Three fingers of a robot hand swing sideways alike, each on a 3 mm pin. One end of the pin runs in the part I'd like from you, on the palm side; 360 a year.

Datum: the pin's axis and the flat face of the swinging base, depths counted away from it. The pin ends at depth 3.7. It runs in a flanged bush that is pressed into your part: 4.52 outside, 1.9 long, flange 5.5 x 0.7. A fixed post ends at depth 1.55. Its end is a slot shape 4.4 x 9.4, with M2 threads 13.5 and 18.5 below the axis. A 2.5 mm stud on the base, 5.5 from the axis and 10 degrees off straight down toward the thumb's side, reaches to depth 2.15.

The finger swings 15 degrees each way and needs a firm stop just beyond. The drive can push it there with 0.86 N m. A press on the fingertip loads the bush with about 50 N. The finger folds over the part: keep below 7 mm above the axis and within depth 4.

Bearing, stop and fixing all fit in one flat piece, 12 wide and 2.75 thick, standing 0.75 off the base so that the bush's flange runs between them.

The stop is an arc slot on the inner face, 2.7 wide and 1.6 deep, in which the stud travels. Its 0.1 mm play a side at 5.5 mm radius puts the stop one degree past the 15. At peak the stud pushes with 0.86 / 0.0055 = 156 N, so I use 7075, milled.

The post is let in by 0.8 mm with 0.04 play. That recess takes the side load and keeps the tab square; two countersunk M2 screws hold it down, and their heads stay flush on the palm side. The bush sits in a 4.5 seat 2 mm deep, with a 3.6 hole beyond. The top is rounded down to 6.3 mm above the axis, under the folding finger.

The model, in FreeCAD:

```python
"""Root tab. The pin's axis is the y axis, z points up and -x to the thumb's side. The swinging base's face lies at y = 6, so a depth is y - 6."""

import math

import FreeCAD as App
import Part
from FreeCAD import Vector

FINGERS = {  # spread axis x and h, fan as drawn, least and most spread toward +x
    "index": (-29.5, 104, -8, -15, 10),
    "middle": (-7.5, 107.5, 0, -15, 15),
    "ring": (14.5, 104, 4.5, -10, 15),
    "little": (36.5, 90, 8, 0, 31),
}
FRAME_W = 11.5
TONGUE_T = 3
STOP_W = 2.5
STOP_PLAY = 0.1
LEAD = 0.3
PULLEY_T = 1.6
BUSH_BORE = 3.03
SEAT = 4.5
FLANGE_D = 5.5
FLANGE_T = 0.5
SPREAD_FLANGE_T = 0.7
SPINDLE_D, SPINDLE_SEAT, SPINDLE_FLANGE_T = 8, 10, 0.6
END_PLAY = 0.05
BUSHES = {"Long bush": (BUSH_BORE, SEAT, FLANGE_D, FLANGE_T, (FRAME_W - TONGUE_T) / 2 - END_PLAY),
          "Short bush": (BUSH_BORE, SEAT, FLANGE_D, FLANGE_T, (FRAME_W - TONGUE_T) / 2 - END_PLAY - PULLEY_T),
          "Spread bush": (BUSH_BORE, SEAT, FLANGE_D, SPREAD_FLANGE_T, 1.9),
          "Spindle bush": (SPINDLE_D, SPINDLE_SEAT, 11.8, SPINDLE_FLANGE_T, 3)}
TAB_W, TAB_Y, TAB_Z, TAB_EYE = 12, (6.75, 9.5), (-21.8, 6.3), 3.6  # the cheek on the palm's side
POST_W, POST_SINK, POST_SCREWS = 4.4, 0.8, (-13.5, -18.5)  # the post is let into palm frame and tab
SPREAD_STUD = (5.5, 190)
STUD_DEPTH = 1.6
SPREAD_SPANS = {"Root tab": FINGERS["middle"][-2:], "Little root tab": FINGERS["little"][-2:]}
CLEAR = {1.6: 1.8, 2: 2.2, 2.2: 2.4, 2.5: 2.7, 3: 3.4, 6: 6.6}
SINK = 2.24  # ISO 10642: head over thread
Y = Vector(0, 1, 0)


def hole(part, at, along, d, depth, lead=0):
    """A hole from a point on a face, with a 45 degree lead-in or countersink."""
    part = part.cut(Part.makeCylinder(d / 2, depth, at, along))
    if lead:
        part = part.cut(Part.makeCone(d / 2 + lead, d / 2, lead, at, along))
    return part


def sunk_hole(part, at, along, thread, depth):
    return hole(part, at, along, CLEAR[thread], depth, (SINK * thread - CLEAR[thread]) / 2)


def post_outline(y, play=0.0):
    r = (POST_W + play) / 2
    top, bottom = POST_SCREWS
    a, b = Vector(r, y, top), Vector(-r, y, top)
    c, d = Vector(-r, y, bottom), Vector(r, y, bottom)
    return Part.Face(Part.Wire([
        Part.Arc(a, Vector(0, y, top + r), b).toShape(),
        Part.LineSegment(b, c).toShape(),
        Part.Arc(c, Vector(0, y, bottom - r), d).toShape(),
        Part.LineSegment(d, a).toShape(),
    ]))


def polar(r, angle):
    """A point in the xz plane, its angle counted from x toward z."""
    return Vector(r * math.cos(math.radians(angle)), 0, r * math.sin(math.radians(angle)))


def arc_slot(radius, start, end, width):
    """A round-ended slot along an arc about the y axis, in the xz plane."""
    r, middle = width / 2, (start + end) / 2
    a, b = polar(radius + r, start), polar(radius + r, end)
    c, d = polar(radius - r, end), polar(radius - r, start)
    return Part.Face(Part.Wire([
        Part.Arc(a, polar(radius + r, middle), b).toShape(),
        Part.Arc(b, polar(radius, end) + polar(r, end + 90), c).toShape(),
        Part.Arc(c, polar(radius - r, middle), d).toShape(),
        Part.Arc(d, polar(radius, start) + polar(r, start - 90), a).toShape(),
    ]))


kind = "Root tab"

(radius, angle), (least, most) = SPREAD_STUD, SPREAD_SPANS[kind]
thickness = TAB_Y[1] - TAB_Y[0]

corners = [(-TAB_W / 2, TAB_Z[0]), (TAB_W / 2, TAB_Z[0]), (TAB_W / 2, 3), (0, TAB_Z[1] + 1), (-TAB_W / 2, 3)]
points = [Vector(x, TAB_Y[0], z) for x, z in corners]
tab = Part.Face(Part.makePolygon(points + points[:1])).extrude(Y * thickness)

# the edges through the thickness have their centres halfway
mid_y = sum(TAB_Y) / 2
tab = tab.makeFillet(4.4, [e for e in tab.Edges
                           if abs(e.CenterOfMass.y - mid_y) < 1e-4 and e.CenterOfMass.z > 0])
tab = tab.makeFillet(2, [e for e in tab.Edges
                         if abs(e.CenterOfMass.y - mid_y) < 1e-4 and abs(e.CenterOfMass.z - TAB_Z[0]) < 1e-4])

tab = tab.cut(post_outline(TAB_Y[0], 0.04).extrude(Y * POST_SINK))

start = 90 - angle - most
slot = arc_slot(radius, start, start + most - least, STOP_W + 2 * STOP_PLAY)
tab = tab.cut(slot.translated(Y * TAB_Y[0]).extrude(Y * STUD_DEPTH))

tab = hole(tab, Vector(0, TAB_Y[0], 0), Y, SEAT, BUSHES["Spread bush"][-1] + 0.1, LEAD / 2)
tab = hole(tab, Vector(0, TAB_Y[0], 0), Y, TAB_EYE, thickness)
for z in POST_SCREWS:
    tab = sunk_hole(tab, Vector(0, TAB_Y[1], z), Y * -1, 2, thickness)

result = tab
Part.show(result)
```
